This beam presses one side of a transformer's upper core yoke and holds the coils down, in oil at up to 100 °C; 100 a year. Distances run from its middle.

Two M24 screws just past the yoke's ends sit at ±880 mm, at mid-height. Two glass-fibre bands, 40 mm wide, will be wound round the yoke and the beams on both its sides at ±250 mm, and hold the middle in. On a line 44 mm out from the yoke-side face, four M20 tie rods rise to its lower edge at ±335 and ±1,005 mm. Six M20 screws at ±125, ±545 and ±795 mm push up there with 25 kN each, fault thrust included. A 60 × 20 mm threaded bar will be welded above that lower edge to take them.

On the same line at the top, M24 hangers at ±945 mm lift 13 kN each, and M10 bolts hold lead supports at 0 and ±670 mm, each with a pair 60 mm apart. Tap-lead brackets join its outer side at −285, 165, 615 and 1,065 mm.

A channel gives a flat web against the yoke and two flanges for everything vertical. I take 220 × 80 × 12 mm, 2,150 mm long. No rolled channel has that section: UPN 220 has a 9 mm web and tapered flanges. So a 220 mm web and two 68 mm flanges are cut from 12 mm plate, joined by full-penetration welds, straightened, and then drilled.

Between the middle tie rods, two screws bend it with 25 kN × 210 mm = 5.3 kN m. Its section modulus of 257 cm³ makes that 20 MPa.

The flange is the weaker place. A screw acts 32 mm from the web; over 120 mm of flange alone, 12 mm would see 278 MPa. The welded bar takes about four fifths of that moment, which leaves 50 MPa in the flange. A middle tie rod takes half the thrust of the span on each side, 50 kN, and so doubles that to 100 MPa. A hanger on the bare top flange gives 144 MPa by the same sum, so S355 is worth having.

Holes are 22 mm for M20 and 26 mm for M24. Only the six lead-support holes are tapped, M10.

The model, in OpenSCAD:

```openscad
// Rear upper clamp.

$fn = 96;

// clearance holes
CLEAR_20 = 22;
CLEAR_24 = 26;

EYE_X = 945;
LIMB_PITCH = 670;
CORE_Y = 153;
PAD_T = 3;
CLAMP_H = 220;
CLAMP_W = 80;
CLAMP_T = 12;
CLAMP_L = 2150;
CLAMP_Y = CORE_Y + PAD_T;
ROD_Y = 200;
SIDE_SCREW_X = 880;
TIE_ROD_XS = [for (k = [0:3]) (k - 1.5) * LIMB_PITCH];
PRESS_X = 125;
PRESS_XS = [for (k = [-1:1], x = [-PRESS_X, PRESS_X]) k * LIMB_PITCH + x];
CLEAT_PITCH = 60;
CLEAT_D = 10;
CLEAT_XS = [for (k = [-1:1], side = [-1, 1]) k * LIMB_PITCH + side * CLEAT_PITCH / 2];
eps = 0.1;

module drill(d, depth) {
    translate([0, 0, -eps])
        cylinder(d = d, h = depth + 2 * eps);
}

// A channel along z with its back on y = 0 and its legs toward +y.
module channel(w, h, t, length) {
    linear_extrude(length)
        difference() {
            translate([-w / 2, 0])
                square([w, h]);
            translate([t - w / 2, t])
                square([w - 2 * t, h - t + eps]);
        }
}

// Holes through the flange whose low x side is at flange; xs are distances from the clamp's middle.
module flange_holes(flange, d, xs) {
    for (x = xs)
        translate([flange, ROD_Y - CLAMP_Y, CLAMP_L / 2 + x])
            rotate([0, 90, 0])
                drill(d, CLAMP_T);
}

// A channel with its +x flange on top; z = 0 is one end, and its middle is at CLAMP_L / 2.
module rear_upper_clamp() {
    top = CLAMP_H / 2 - CLAMP_T;
    bottom = -CLAMP_H / 2;

    difference() {
        channel(CLAMP_H, CLAMP_W, CLAMP_T, CLAMP_L);

        for (x = [-SIDE_SCREW_X, SIDE_SCREW_X])
            translate([0, 0, CLAMP_L / 2 + x])
                rotate([-90, 0, 0])
                    drill(CLEAR_24, CLAMP_T);

        flange_holes(top, CLEAR_24, [-EYE_X, EYE_X]);
        flange_holes(top, CLEAT_D, CLEAT_XS);
        flange_holes(bottom, CLEAR_20, concat(TIE_ROD_XS, PRESS_XS));
    }
}

rear_upper_clamp();
```
